A robot's forearm is open on its cable side. A motor's rear end sticks out there, and wires coil round the wrist axis. Both need covering.

Positions are (forward, up) in mm from the wrist's tilt axis.

- Flat milled face on the forearm, with M3 threads at (38.5, 0), (−17, ±38.5) and (−127, ±34).
- The face runs from −134 to the front, where it is round about the axis at about 43 mm radius. It is about 86 high.
- Motor: 36 mm round at (−81, 0), 2 mm proud of the face. Its plugs and their bent wires need 20 mm above the face.
- Wires round the axis, within 30 mm of it, need 12 mm.
- The next link turns just behind −134, so nothing may pass that line.
- IP40; no load except handling.
- 50 a year.

Most of the wiring needs 12 mm of height, and only the motor's plugs need 20. One flat lid at the greater height would make the whole forearm wide. I keep the cover low, 16 mm above the face near the wrist, and let it swell to 24 over the motor. With a 2.4 mm wall at its crown the swelling has 21.6 mm inside. On the long slope toward the wrist the wall thins to about 1.5 mm, which still sinters soundly and is enough for handling.

Its flanks slope into the surface round it, and the outer shape otherwise follows the forearm's own curved skin. The rear end stops at −134.

Such a shape would need a costly mould for 50 pieces a year. Sintered PA12 takes it as it is, printed outer face up and then painted.

The five screws stand in solid posts of 10 mm with 3 mm under the heads. Beside some of the sunk heads the outer edge runs out to a thin lip. It carries nothing, so I accept it.

The part in CadQuery (millimetres):

```python
"""Right forearm cover. x runs forward, z up, and the outside faces -y.
The wrist's tilt axis lies at x = 300, z = 0, and the forearm's milled face at y = -42."""

import math
import cadquery as cq

FOREARM = 300
DRAFT = 1.5  # degrees; every casting draws along y
COVER_WALL = 2.4
CLEARANCE = 3.4
COUNTERBORE = 6.5
J4_SEAM = 165
FOREARM_ROOT = J4_SEAM + 1
FOREARM_ROWS = [(FOREARM_ROOT - 4, -46, 46, 55, 55), (215, -45, 45, 63, 58), (260, -45, 45, 63.5, 58), (FOREARM, -45, 45, 63.5, 58)]
FULLNESS = 6
FOREARM_FACE = 42
FOREARM_SCREWS = [(FOREARM + 38.5, 0), (283, -38.5), (283, 38.5), (173, -34), (173, 34)]
BULGE, BULGE_CROWN = [(245, -2, 33), (187, 22, 10), (187, -26, 10)], -66


def outline(circles, y):
    """The closed wire round the circles."""
    normals = [math.atan2(b[1] - a[1], b[0] - a[0]) - math.acos((a[2] - b[2]) / math.dist(a[:2], b[:2])) for a, b in zip(circles, circles[1:] + circles[:1])]

    def on(c, angle):
        return c[0] + c[2] * math.cos(angle), c[1] + c[2] * math.sin(angle)

    path = cq.Workplane("XZ", origin=(0, y, 0)).moveTo(*on(circles[0], normals[-1]))
    for k, c in enumerate(circles):
        start, end = normals[k - 1], normals[k]
        turn = (end - start) % math.tau
        path = path.threePointArc(on(c, start + turn / 2), on(c, end)).lineTo(*on(circles[(k + 1) % len(circles)], end))
    return path.wire().val()


def rods(spots, d, start, end):
    return cq.Workplane("XZ", origin=(0, start, 0)).pushPoints(spots).circle(d / 2).extrude(start - end)


def block(x, y):
    """All that lies forward of x and outside y."""
    return cq.Workplane(origin=(x, -99, -99)).box(400 - x, y + 99, 198, centered=False)


def quarter(x, size, side):
    """A quarter of a link's section, from the parting to the middle of its side; it leans in by the draft."""
    lean, points = math.copysign(math.tan(math.radians(DRAFT)) * abs(side), size), []
    for k in range(11):
        c, s = math.cos(k * math.pi / 20), math.sin(k * math.pi / 20)
        reach = (abs(c) ** FULLNESS + s ** FULLNESS) ** (-1 / FULLNESS)
        points.append(cq.Vector(x, side * s * reach, (size - lean * s * reach) * c * reach))
    ways = [cq.Vector(0, side, -lean) * (math.pi / 20), cq.Vector(0, 0, -size * math.pi / 20)]
    return cq.Edge.makeSpline(points, tangents=ways, parameters=list(range(11)), scale=False)


def evenly(rows, count):
    """Rows at even steps, on curves that pass through the given ones without overshoot and run out level at both ends."""
    rates = [[(v - u) / (b[0] - a[0]) for u, v in zip(a, b)] for a, b in zip(rows, rows[1:])]
    level = [1] + [0] * (len(rows[0]) - 1)
    slopes = [level, *([2 * p * q / (p + q) if p * q > 0 else 0 for p, q in zip(a, b)] for a, b in zip(rates, rates[1:])), level]
    out = []
    for i in range(count):
        s = rows[0][0] + (rows[-1][0] - rows[0][0]) * i / (count - 1)
        k = max(j for j in range(len(rows) - 1) if rows[j][0] <= s)
        h = rows[k + 1][0] - rows[k][0]
        t = (s - rows[k][0]) / h
        out.append([(1 + 2 * t) * (1 - t) ** 2 * a + t * (1 - t) ** 2 * h * p + t * t * (3 - 2 * t) * b + t * t * (t - 1) * h * q for a, b, p, q in zip(rows[k], rows[k + 1], slopes[k], slopes[k + 1])])
    return out


def forearm_skin(wall=0.0):
    """A smooth link lofted through its rows. The section at the head is swung about the joint's axis to close it. With a wall: the room inside."""
    sections = []
    for x, low, high, left, right in evenly(FOREARM_ROWS, 8):
        sections.append([quarter(x, size, side) for size in (high - wall, low + wall) for side in (left - wall, wall - right)])
    trunk = cq.Solid.makeLoft([cq.Wire.assembleEdges([q[0], q[2], q[3], q[1]]) for q in sections])
    a, b = sections[-1][:2]
    half = cq.Wire.assembleEdges([a, cq.Edge.makeLine(a.endPoint(), b.endPoint()), b])
    crown = cq.Solid.revolve(half, [], 180, cq.Vector(FOREARM, 0, 0), cq.Vector(FOREARM, 1, 0))
    faces = [f for f in trunk.Faces() if f.Center().x < FOREARM - 0.01]
    faces += [f for f in crown.Faces() if f.geomType() != "PLANE"]
    return cq.Workplane(obj=cq.Solid.makeSolid(cq.Shell.makeShell(faces)))


COVER_GRIP = 3  # under the head of each M3 cover screw


def bulge(wall):
    levels = ((46 - wall, -3, 0), (56, -1, 3), (-BULGE_CROWN - 3 - wall / 2, 1.5, 10), (-BULGE_CROWN - wall, 6, 17))
    wires = [outline([(x - slope * (x > 200), z, r - inset - wall) for x, z, r in BULGE], -y) for y, inset, slope in levels]
    return cq.Workplane(obj=cq.Solid.makeLoft(wires, True))


room = forearm_skin(COVER_WALL).intersect(block(FOREARM_ROOT + COVER_WALL, -30)).cut(rods(FOREARM_SCREWS, 10, -20, -99))
screw_holes = rods(FOREARM_SCREWS, CLEARANCE, -FOREARM_FACE + 1, -FOREARM_FACE - 9)
screw_seats = rods(FOREARM_SCREWS, COUNTERBORE - 0.3, -FOREARM_FACE - COVER_GRIP, -FOREARM_FACE - 40)

result = (
    forearm_skin()
    .intersect(block(FOREARM_ROOT, -FOREARM_FACE))
    .union(bulge(0))
    .cut(room, clean=False)
    .cut(bulge(COVER_WALL), clean=False)
    .cut(screw_holes, clean=False)
    .cut(screw_seats, clean=False)
)
```
